- Tells two inductive switches on a measuring machine's slide that its end of travel is near.
- Datum: the point on the guide under the switches' midpoint when the slide meets its buffer; plus is outward.
- The switches are 8 across and 32 apart along the travel. Their faces pass 3 mm above the guide and sense steel at up to 1.5 mm.
- The leading switch must respond 34 before the buffer and the trailing one 2 before. Both must stay on to the end, and while the buffer is squeezed.
- Guides are granite or aluminium and can't be drilled here.
- The narrowest strip free between an air pad and a scale is 13 mm.
- Needed: 1,800 a year.

Both distances follow from one edge. At the buffer the switches stand at +16 and -16, so an edge at -18 trips the first 34 early and the second 2 early.

The flag has to reach past the leading switch's rim at +20. At 50 long it ends at +32, which leaves 12 for the squeezed buffer. Its width of 10 covers the 8 mm switch and leaves 1.5 on each side in the narrowest place.

Steel 2 mm thick brings the target to 1 mm from the switch, within its range, while an aluminium guide at 3 mm stays out of range.

The flat back is bonded to the guide, so there are no holes. It is laser-cut from galvanised sheet, with R1 corners, and tumbled to remove burrs that would hold it off the guide.

CAD program (OpenSCAD, mm):

```openscad
// Limit flag. The origin is the middle of its bonded back, at +7 from the brief's datum; x runs along the travel, z away from the guide.

$fn = 96;

STEEL = 2;
FLAG = [50, 10];
RADIUS = 1;

module limit_flag() {
    linear_extrude(STEEL)
        offset(r = RADIUS)
            offset(delta = -RADIUS)
                square(FLAG, center = true);
}

limit_flag();
```
